This part closes a float pocket in the ASA frame of a pool cleaner, for good. Heights are from the pocket's floor.

- The opening is a trapezium with parallel sides of 81.7 and 33.5 mm, 24.1 mm apart, ends at 45°, corners of 0.8 mm radius.
- A ledge 1 mm wide runs round inside it, 2.15 mm below the frame's outer face.
- That face slopes: it is 18.3 mm up at the long side and 16.3 mm at the short side. The part must not stand proud of it, and may end up to 0.5 mm below.
- A foam float, 12 mm thick, lies on the floor and must not rattle.
- Water presses from outside with 0.03 MPa at 3 m of depth.
- No loose fasteners, and a joint made in seconds.
- Sun and chlorinated water.
- Two per product: 40,000 a year.

The joint must be quick, tight and permanent, so I weld it ultrasonically. That wants the frame's own material, ASA, which also stands the sun. A simple two-plate mould makes it.

The plate is 1.8 mm thick and follows the frame's slope. Under its edge runs a ridge 0.35 mm high, 0.6 mm wide at the root and 0.2 at the tip. It stands on the ledge, with the plate flush at first, and melts, so the plate ends up to 0.35 mm below the frame's face. Play at the edge is 0.1 mm.

At all four corners the ridge's middle line is rounded to a radius of 0.4 mm, its section unchanged. With sharp corners, its root runs 0.64 mm into the frame's rounded corner at the two 45° ones, and the part can't drop onto the ledge; rounded, it clears the frame by at least 0.25 mm.

Two lengthwise ribs, 1.1 mm thick, just reach the float before welding, and press on it as the plate sinks. As the plate slopes, one is about 4 mm high and the other 3.

Across the 22 mm between ledges, 0.03 MPa gives 0.75 x 0.03 x (22 / 1.8)² = 3.4 MPa, which is little for ASA.

CAD program (build123d, mm):

```python
"""Rear cover. z = 0 is the frame's middle plane, 1.25 below the pocket's floor; z points out of the pocket.

y is the distance from the axis of the cleaner's leaning suction tube; the long side is the nearer one.
"""

import math
from collections import namedtuple
from build123d import *

LEAN = 45
AXIS_Z = 35  # height of the suction tube's axis over the pool's floor, at the middle of the cleaner's foot
SIN = math.sin(math.radians(LEAN))
DRAFT = 0.6
BAND = 3.2
FLOOR = 2.5
REAR_X = 193
BELLY_Z = 42.5
Pocket = namedtuple("Pocket", "way corner inner outer half taper")  # half width = half - taper x distance from the axis
REAR = Pocket(-1, (REAR_X, BELLY_Z), 85, 113.5, 27, 0.085)
COVER_T, COVER_INSET, COVER_PLAY, COVER_RIB = 1.8, 2.2, 0.1, 1.1
WELD_H, WELD_W, WELD_R = 0.35, (0.6, 0.2), 0.4  # the covers' ridge for ultrasonic welding: height, root and tip, and its middle line's radius at the corners
FILL_T = 12


def across(x, z):
    return (z - AXIS_Z - x) * SIN


def outline(points, plane=Plane.XZ):
    """A sketch through the points; a third number rounds that corner."""
    with BuildSketch() as sketch:
        corners = [p[:2] for p in points]
        turn = sum(a[0] * b[1] - a[1] * b[0] for a, b in zip(corners, corners[1:] + corners[:1]))
        Polygon(*(corners if turn > 0 else corners[::-1]), align=None)
        for p in points:
            if len(p) > 2:
                fillet(sketch.vertices().sort_by_distance((*p[:2], 0))[0], p[2])
    return plane * sketch.sketch


def level(z):
    return Plane.XY.offset(z)


def half_width(pocket, distance):
    return pocket.half - pocket.taper * distance


def field(pocket, inset, radius=None):
    """Corners (u, v) of the pocket's trapezoid, so far inside its walls' outer faces."""
    reach = abs(across(*pocket.corner)) - inset / SIN
    low, high = pocket.inner + inset, pocket.outer - inset
    corners = [(low - reach, low), (reach - low, low), (reach - high, high), (high - reach, high)]
    return [(*c, radius) for c in corners] if radius else corners


def wedge(pocket, low, high):
    """What lies between two planes parallel to the pocket's sloping side."""
    with BuildPart() as part:
        extrude(outline([(v, half_width(pocket, v) + w) for v, w in ((0, low), (130, low), (130, high), (0, high))], Plane.YZ), 300, both=True)
    return part.part


pocket = REAR

def ridge_line(side, width, drop):
    corners = field(pocket, (COVER_INSET + COVER_PLAY + BAND) / 2 + side * width / 2)
    face = Face(Wire.make_polygon([(u, v, half_width(pocket, v) - COVER_T - drop) for u, v in corners]))
    return face.fillet_2d(WELD_R - side * width / 2, face.vertices())  # clears the rounded corners of the frame's rebate

with BuildPart() as ridge:
    for side, mode in ((-1, Mode.ADD), (1, Mode.SUBTRACT)):
        loft([ridge_line(side, WELD_W[0], 0), ridge_line(side, WELD_W[1], WELD_H)], ruled=True, mode=mode)
inset = BAND + 2
reach = abs(across(*pocket.corner)) - inset / SIN
with BuildPart() as ribs:
    for v in (pocket.inner + inset + 3, pocket.outer - inset - 3):
        top = half_width(pocket, v) - COVER_T / 2
        rib = [(v - reach, v - COVER_RIB / 2), (reach - v, v - COVER_RIB / 2), (reach - v, v + COVER_RIB / 2), (v - reach, v + COVER_RIB / 2)]
        extrude(outline(rib, level(top)), FLOOR / 2 + FILL_T - top, taper=DRAFT)
with BuildPart() as lid:
    extrude(outline(field(pocket, COVER_INSET + COVER_PLAY, 0.7), Plane.XY), pocket.half)
    add(wedge(pocket, -COVER_T, 0), mode=Mode.INTERSECT)
    add(ribs.part)
    add(ridge.part)

result = lid.part
```
